An incubator's inner glass door seals against a gasket round the chamber's mouth. This part is the straight run along the top and the bottom edge, two per cabinet and 4,000 a year. Moulded corners are joined to both ends.

Measure u outward from the chamber wall's inner face, and v forward from the cabinet's front frame.

- The wall is 1 mm sheet. Its edge stands at v = 1.5, but may lie 1.5 mm further in or out.
- The frame is 1 mm thick, and its opening starts at u = 4.
- The shut glass lies at v = 10 and covers the mouth out to u = 16.
- The mouth is 456 mm wide with 30 mm corner radii. The corners take over where the curves begin.

The squeeze on the glass should be 2 mm wherever the wall's edge ends up, and soft enough for a one-handed latch. The gasket meets moist air at up to 60 °C, 85 °C in a fault, and is wiped with 70% ethanol.

The squeeze has to follow the frame and not the wall, so the gasket has a shoulder that seats on the frame, 1.5 mm thick and reaching to u = 7. The groove for the wall's edge ends at v = 3. That is 1.5 mm beyond the edge's normal place, so even the furthest edge doesn't lift the shoulder.

The groove is 0.5 mm wide for a 1 mm sheet, which makes it grip. Its outer leg is 3.45 mm thick in the 3 mm between wall and frame, and closes that gap.

A curled lip, 1.2 mm thick and 4.5 mm in outer radius, meets the glass. Its crest stands at v = 12, 2 mm beyond the shut pane. It is open to the rear, so it bends where a solid bead would have to be crushed, and the latch stays light.

Silicone stays elastic in the heat and stands ethanol. The section is constant and has no closed chamber, so it is extruded and cut to 456 - 2 x 30 = 396 mm.

The model, in OpenSCAD:

```openscad
// Short chamber gasket.

$fn = 96;

SHEET = 1;
ROOM_W = 456;
ROOM_R = 30;
SEAL_W = 12;
SEAL_H = 12;
SEAL_CURL = 4.5;
SEAL_GRIP = 0.25;
// the gasket's shoulder seats on the frame before the wall's edge reaches the groove's floor
SEAL_GROOVE = 3;
SHOULDER_W = 7;
SHOULDER_T = 1.5;
eps = 0.01;

// Points of a quarter arc about c, from angle a to angle b.
function arc(c, r, a, b) =
    let (n = $fn / 4)
    [for (i = [0 : n]) let (t = a + (b - a) * i / n) c + r * [cos(t), sin(t)]];

// The upper half of a ring.
module curl(r, t) {
    difference() {
        circle(r);
        circle(r - t);
        translate([-r - eps, -r - eps]) square([2 * (r + eps), r + eps]);
    }
}

// The chamber's gasket grips the wall's edge, seats on the frame, and meets the glass with a curled lip that is open to the rear.
module seal_section(grip) {
    stem = SEAL_W - 2 * SEAL_CURL;
    crown = SEAL_H - SEAL_CURL;
    lip = 1.2;
    back_r = 2.5;
    root_r = 0.8;

    polygon(concat(
        arc([-2 + back_r, 5 - back_r], back_r, 90, 180),
        [
            [-2, -4], [grip, -4], [grip, SEAL_GROOVE],
            [SHEET - grip, SEAL_GROOVE], [SHEET - grip, -4], [stem + lip, -4],
            [stem + lip, 0], [SHOULDER_W, 0], [SHOULDER_W, SHOULDER_T],
            [stem + lip, SHOULDER_T], [stem + lip, crown], [stem, crown]
        ],
        arc([stem - root_r, 5 + root_r], root_r, 0, -90)
    ));
    translate([stem + SEAL_CURL, crown]) curl(SEAL_CURL, lip);
}

side = ROOM_W;

rotate([90, 0, 90])
    linear_extrude(height = side - 2 * ROOM_R, center = true)
        seal_section(SEAL_GRIP);
```
